This shaft stands still while a housing swings round it. Heights run along its axis from the housing's outer face, outward positive.

- Clamp: grips 15 mm diameter from 2.5 to 16.5. A 4 mm pin, its middle at 7.6 and its tip 5.2 mm from the axis, must let the shaft be set 10 degrees each way.
- Ball bearings: 15 × 28 × 7 from −6 to +1, and 12 × 28 × 8 from −34 to −26.
- Cam: 8 mm thick, from −21.5 to −13.5, with a hexagon hole 14 mm across flats, one flat toward the pin. It arrives hardened and must slip on from the inner end. A loose spacer fills the room between cam and inner bearing and must bear on the cam.
- Dial: its 7.03 mm stem is pressed 6 mm into the outer end.

The cam brings 17 N m and a side load of 3.3 kN. The outer end may reach 17, the inner −35. 1,000 a year.

Everything slides on from the ends, so the shaft steps down both ways from an 18 mm collar. The collar locates the outer bearing on one side and the cam on the other, and stays below the bearing's outer ring.

The inner bearing takes 3.3 × 15 / 27.5 = 1.8 kN. At the step to 12 mm that bends the shaft with 1.8 kN × 8.7 mm = 15.7 N m. With the 7 mm bore the section modulus is 150 mm³: 105 MPa, which heat-treated 42CrMo4 carries with ease.

The hexagon is 13.96 mm across flats, so the hard cam slips on with 0.04 mm of play. It ends 0.2 mm short of the cam's face, and the spacer therefore bears on the cam.

The keyway is 6.45 mm wide, which is the pin's width plus 10 degrees each way. Its floor lies 4.6 mm from the axis and clears the pin's tip.

The shaft is turned from heat-treated bar, then hexagon and keyway are milled. The 7 mm bore runs right through and takes the dial's stem.

The model, in CadQuery:

```python
"""Cam shaft."""

import math
import cadquery as cq

LEAD = 0.4  # lead-in chamfer round both ends of the shaft and the inner end of the hexagon
PLAY = 0.04  # a running or sliding shaft under its hole
EYE_OUT = 16.5
ZONE = 10
ZONE_PIN = (4, 12)
KEYWAY_FLOOR = 4.6
KEYWAY_FROM = 3
HOUSING_T = 32
COVER_T = 3
MID = -(HOUSING_T + COVER_T) / 2
SEAT_FLOOR = 6
OUTER_BEARING, INNER_BEARING = (15, 28, 7), (12, 28, 8)  # 6902 and 6001
CAM_T = 8
CAM_HEX = 14
SHAFT_COLLAR = 18
SHAFT_BORE = 7
HEX_CORNERS = 15.7

SHAFT_END = -HOUSING_T - COVER_T + 1
HEX_END = MID - CAM_T / 2 + 0.2
KEYWAY_W = OUTER_BEARING[0] * math.sin(math.asin(ZONE_PIN[0] / OUTER_BEARING[0]) + math.radians(ZONE))


def cylinder(diameter, bottom, top):
    return cq.Workplane("XY", origin=(0, 0, bottom)).circle(diameter / 2).extrude(top - bottom)


def shaft_hexagon():
    hexagon = (
        cq.Workplane("XY", origin=(0, 0, HEX_END))
        .transformed(rotate=(0, 0, 90))
        .polygon(6, (CAM_HEX - PLAY) / math.cos(math.pi / 6))
        .extrude(MID + CAM_T / 2 - HEX_END)
    )
    return cylinder(HEX_CORNERS, HEX_END, MID + CAM_T / 2).faces("<Z").chamfer(LEAD).intersect(hexagon)


def keyway():
    """The keyway in which the zone pin swings."""
    return (
        cq.Workplane("YZ", origin=(KEYWAY_FLOOR, 0, KEYWAY_FROM + EYE_OUT))
        .rect(KEYWAY_W, 2 * EYE_OUT)
        .extrude(OUTER_BEARING[0])
        .edges("|X")
        .fillet(2.2)
    )


shaft = (
    cylinder(INNER_BEARING[0], SHAFT_END, HEX_END)
    .faces("<Z")
    .chamfer(LEAD)
    .union(shaft_hexagon())
    .union(cylinder(SHAFT_COLLAR, MID + CAM_T / 2, -SEAT_FLOOR))
    .union(cylinder(OUTER_BEARING[0], -SEAT_FLOOR, EYE_OUT + 0.2).faces(">Z").chamfer(LEAD))
    .cut(cylinder(SHAFT_BORE, SHAFT_END - 1, EYE_OUT + 1))
    .cut(keyway())
)

result = shaft
```
